Between each pair of drums on a roller is a 36 mm gap that clay and stones must not enter from below. Your part closes it and holds the scrapers. Two a machine, 1,000 a year. Datum: axle centre, x away from the machine's joint, y up.

It is fixed to the underside of the exciter tube, 258 across, and moves with the drums. The drum shells' inner radius is 233. A chassis plate comes down into the same gap, 220 to either side and to y −56, with corners of radius 38. It can move 7 any way against you.

Scraper feet bolt on both faces at two places: 10° above the axle on the +x side and 10° below on the −x side. Each place has two M12 bolts at 298 out, 38 either side of its line. Slots in the feet let each scraper be set 5 in or out.

A jammed stone can push a scraper with 2.8 kN, up to 370 out from the gap's middle.

The stone decides the thickness. At 370 from the middle, 2.8 kN twists the plate out of its plane with 1.04 kN m. The narrowest neck, under the raised arm, is 48 wide. At 25 thick it has 5,000 mm³ in bending, so the stress is 207 MPa if all of it is bending. Torsion is worse: there the neck has about 7,300 mm³, and 142 MPa of shear is as hard on the steel as 246 MPa of tension. The true mix lies between the two. S355 yields at about 345. The same 25 leaves 5.5 to each drum.

Below the axle the plate is a half disc of radius 240, 7 past the shells' inner edge, so only the 5.5 slots beside the plate stay open. The cut-out above follows the chassis plate 18 away, and 17 at its corners, well over the 7 of movement. It cuts the raised arm off from the tube, and a gusset below carries that arm's load round.

The plate is laser-cut and hugs the tube over about 110°, where it is welded. The four 13.5 mm scraper holes are drilled, because a laser cuts holes this narrow roughly in 25 plate. They need no jig after welding: the slots in the scrapers' feet set the gap to the drums.

The part in OpenSCAD (millimetres):

```openscad
/*
Carrier. Welded under the exciter tube, it closes the gap between the drums and holds the scrapers, which so move with the drums.

z starts at one face of the plate; the axle's centre, in the middle of the gap, is at z = 12.5.
*/

$fn = 360;

CLEAR_12 = 13.5;  // M12 clearance hole
SPINE_T = 25;
SCRAPER_TILT = 10;
FOOT_R = [200, 318];
FOOT_HALF = 55;
FOOT_CHAMFER = 4;
FOOT_BOLTS = [[298, -38], [298, 38]];
MOUNT_D = 80;
MOUNT_R = 181;
MOUNT_ANGLE = -5;  // the lower mounts
// the chassis plate's half-width and lower edge, round its rubber mounts, and its gap to the carrier
APRON_HALF = MOUNT_R * cos(MOUNT_ANGLE) + MOUNT_D / 2;
APRON_Y = MOUNT_R * sin(MOUNT_ANGLE) - MOUNT_D / 2;
AXLE_PLAY = 18;
CARRIER_R = 240;
TUBE_R = 129;
SCRAPER_ANGLES = [SCRAPER_TILT, SCRAPER_TILT + 180];
eps = 0.1;

// Round holes of diameter d.
module holes(d, points) {
    for (p = points) translate(p) circle(d = d);
}

module half_disc() {
    difference() {
        circle(CARRIER_R);
        translate([-CARRIER_R - eps, 0]) square([2 * (CARRIER_R + eps), CARRIER_R + eps]);
    }
}

module foot() {
    polygon([
        [FOOT_R[0], -FOOT_HALF],
        [FOOT_R[1] - FOOT_CHAMFER, -FOOT_HALF],
        [FOOT_R[1], -FOOT_HALF + FOOT_CHAMFER],
        [FOOT_R[1], FOOT_HALF - FOOT_CHAMFER],
        [FOOT_R[1] - FOOT_CHAMFER, FOOT_HALF],
        [FOOT_R[0], FOOT_HALF]
    ]);
}

// gussets under both arms, reaching eps into the feet
module gussets() {
    polygon([[145, -186], [238, -135], [312, -FOOT_HALF], [312, -FOOT_HALF + eps], [145, -FOOT_HALF + eps]]);
    polygon([[-210, -110], [-210, -FOOT_HALF + eps], [-275, -FOOT_HALF + eps], [-275, -FOOT_HALF]]);
}

module apron_clearance() {
    half = APRON_HALF + AXLE_PLAY;
    r = MOUNT_D / 2 + AXLE_PLAY;
    translate([-half, APRON_Y - AXLE_PLAY])
        offset(r = r) offset(delta = -r) square([2 * half, 300]);
}

module carrier() {
    linear_extrude(height = SPINE_T)
        difference() {
            union() {
                half_disc();
                for (angle = SCRAPER_ANGLES) rotate(angle) foot();
                rotate(SCRAPER_TILT) gussets();
            }
            apron_clearance();
            circle(TUBE_R + 0.2);
            for (angle = SCRAPER_ANGLES) rotate(angle) holes(CLEAR_12, FOOT_BOLTS);
        }
}

carrier();
```
